The autopilot and satellite receivers on top of a rescue quadcopter need a cover that keeps off rain and spray and lets satellite signals through. Heights count from the hub's top face, on its centre.

- Inside: a 125 mm square deck, corners rounded by 4.5, with its top at 37 mm. Receivers on it reach 57 mm high within 35 mm of the centre, and 48 mm high within 58.
- Fixing ring: six bosses, one every 60° from the front, whose outer faces lie on a sphere of radius 98.5 about a point 1 mm below the top face. Each has an M2.5 thread pointing at that centre, 5.5° above level.
- Seal: a foam ring on the hub, 197 to 206 mm across and 4 mm thick, to be squeezed by 1.2 mm.
- Screw heads on the hub begin 103 mm from the centre.
- The cover may rise to 140 mm.
- It comes off for service.
- Yearly need: 50.

The bosses already lie on a sphere, so a dome of the same centre fits them everywhere: 100 mm outside radius, with a 1.4 mm wall and 0.1 mm of play. Inside, the tightest place is the deck's corners, 94.5 mm from the sphere's centre, which leaves about 4 mm.

Polycarbonate passes satellite signals and stands knocks. For 50 a year a mould for injection would cost too much, so clear sheet is drawn over a polished plug, trimmed at the rim, and drilled in a jig.

The rim is cut 3.8 mm above the sphere's centre. The dome therefore widens all the way down and comes straight off the plug. That height also puts the rim 2.8 mm above the hub, which squeezes the 4 mm foam by the 1.2 mm asked. The six screw holes are 3 mm for M2.5 screws, which leaves a little room to line them up.

The model, in CadQuery:

```python
"""Dome, drawn about its sphere's centre, 1 mm below the hub's top face. HUB_TOP and DOME_Z count from a level 25 mm below that face."""

import math
import cadquery as cq

HUB_TOP = 25
DOME_R, DOME_Z, DOME_WALL, DOME_SCREWS, DOME_SCREW_RISE = 100, 24, 1.4, 6, 5.5
GASKET_T = 4
GASKET_SQUEEZE = 1.2


def polar(r, degrees):
    return (r * math.cos(math.radians(degrees)), r * math.sin(math.radians(degrees)))


def plain(at, along, d, depth):
    return {"at": at, "along": along, "d": d, "depth": depth}


def drill(body, holes):
    """Cuts a table of holes into the body."""
    for hole in holes:
        plane = cq.Plane(origin=hole["at"], normal=hole["along"])
        body = body.cut(cq.Workplane(plane).circle(hole["d"] / 2).extrude(hole["depth"]))
    return body


DOME_RIM = HUB_TOP + GASKET_T - GASKET_SQUEEZE - DOME_Z
DOME_WAYS = [(*polar(math.cos(math.radians(DOME_SCREW_RISE)), k * 360 / DOME_SCREWS), math.sin(math.radians(DOME_SCREW_RISE))) for k in range(DOME_SCREWS)]
DOME_HOLES = [plain(tuple((DOME_R + 1) * c for c in way), tuple(-c for c in way), 3, 4) for way in DOME_WAYS]


def make_dome():
    inner_r = DOME_R - DOME_WALL
    dome = (
        cq.Workplane("YZ")
        .moveTo(math.sqrt(DOME_R**2 - DOME_RIM**2), DOME_RIM)
        .threePointArc(polar(DOME_R, 45), (0, DOME_R))
        .lineTo(0, inner_r)
        .threePointArc(polar(inner_r, 45), (math.sqrt(inner_r**2 - DOME_RIM**2), DOME_RIM))
        .close()
        .revolve(360, (0, 0), (0, 1))
    )
    return drill(dome, DOME_HOLES)


result = make_dome()
```
